- Shop pack for a wall clock: holds it upright on a shelf with the whole face in view and protects its edges.
- The clock is 280 mm square with 21 mm corner radii, 47 mm deep and about 740 g. Its back is a flat edge about 1.7 mm wide, 134.7 to 136.4 mm from the centre on each side.
- Shrink film goes round clock and pack together and keeps the clock in.
- Shelf space: 330 mm square, 60 mm deep.
- White, dry storage, packed by hand; 200,000 a year.

The pack only has to edge and stand the clock, so an open tray of 0.5 mm white folding card will do. It is cut and creased as one blank on a steel-rule die.

Each wall folds up, across and down again, making a hollow edge 6.5 mm wide that can crush before the clock is hit. The tray is 295 mm square outside and 282 mm inside, 2 mm more than the clock.

At 52 mm deep, its edge stands about 4 mm ahead of the clock's front, so the film is held off the face. The inner walls end in 10 mm flaps along the floor; the clock's back edge lies on them and keeps the walls folded. The corners are mitred, and four 20 mm tabs tuck into the neighbouring hollow walls to hold them square.

CAD program (CadQuery, mm):

```python
"""Tray."""

import cadquery as cq

TRAY_SIZE, TRAY_DEPTH, TRAY_WALL, MITRE_GAP = 295, 52, 6.5, 0.2
CARD, CREASE_R, CARD_GAP = 0.5, 0.5, 0.05
FOOT_FLAP, TAB_L, TAB_INSET = 10, 20, 3
FOLD = CREASE_R + CARD  # outside radius of a crease
OUTER_CUT = CARD + CARD_GAP + FOLD  # the walls end this far from the corner
INNER_CUT = TRAY_WALL + CREASE_R + CARD_GAP

half = TRAY_SIZE / 2
inner, tab = half - TRAY_WALL, half - CARD - CARD_GAP
foot = CARD + CARD_GAP
end, mitre, lining = half - OUTER_CUT, half - TRAY_WALL + FOLD, half - INNER_CUT
foot_root = half - TRAY_WALL - CREASE_R
trim = [(end, half), (end, end + MITRE_GAP), (mitre - MITRE_GAP, mitre), (lining, mitre), (lining, foot_root),
        (lining - FOOT_FLAP, foot_root - FOOT_FLAP)]

# hollow: up, across, down, and in along the floor; mitred at both ends
wall = (
    cq.Workplane("YZ")
    .moveTo(end, 0)
    .lineTo(half - FOLD, 0)
    .tangentArcPoint((FOLD, FOLD))
    .lineTo(half, TRAY_DEPTH - FOLD)
    .tangentArcPoint((-FOLD, FOLD))
    .lineTo(inner + FOLD, TRAY_DEPTH)
    .tangentArcPoint((-FOLD, -FOLD))
    .lineTo(inner, foot + FOLD)
    .tangentArcPoint((-CREASE_R, -CREASE_R))
    .lineTo(foot_root - FOOT_FLAP, foot + CARD)
    .lineTo(foot_root - FOOT_FLAP, foot)
    .lineTo(foot_root, foot)
    .tangentArcPoint((FOLD, FOLD))
    .lineTo(inner + CARD, TRAY_DEPTH - FOLD)
    .tangentArcPoint((CREASE_R, CREASE_R))
    .lineTo(half - FOLD, TRAY_DEPTH - CARD)
    .tangentArcPoint((CREASE_R, -CREASE_R))
    .lineTo(half - CARD, FOLD)
    .tangentArcPoint((-CREASE_R, -CREASE_R))
    .lineTo(end, CARD)
    .close()
    .extrude(half, both=True)
)
wall = wall.intersect(
    cq.Workplane("XY").polyline([(-x, y) for x, y in trim] + trim[::-1]).close().extrude(TRAY_DEPTH)
)

# tucked into the hollows of the next walls
tabs = (
    cq.Workplane("XY")
    .workplane(offset=TAB_INSET)
    .moveTo(-tab, half - TAB_L)
    .lineTo(-tab, half - FOLD)
    .tangentArcPoint((FOLD, FOLD))
    .lineTo(tab - FOLD, half)
    .tangentArcPoint((FOLD, -FOLD))
    .lineTo(tab, half - TAB_L)
    .lineTo(tab - CARD, half - TAB_L)
    .lineTo(tab - CARD, half - FOLD)
    .tangentArcPoint((-CREASE_R, CREASE_R))
    .lineTo(-tab + FOLD, half - CARD)
    .tangentArcPoint((-CREASE_R, -CREASE_R))
    .lineTo(-tab + CARD, half - TAB_L)
    .close()
    .extrude(TRAY_DEPTH - 2 * TAB_INSET)
)

tray = cq.Workplane("XY").box(2 * end, 2 * end, CARD, centered=(True, True, False))
for angle in (0, 90, 180, 270):
    tray = tray.union(wall.rotate((0, 0, 0), (0, 0, 1), angle))
for angle in (90, 270):
    tray = tray.union(tabs.rotate((0, 0, 0), (0, 0, 1), angle))

result = tray
```
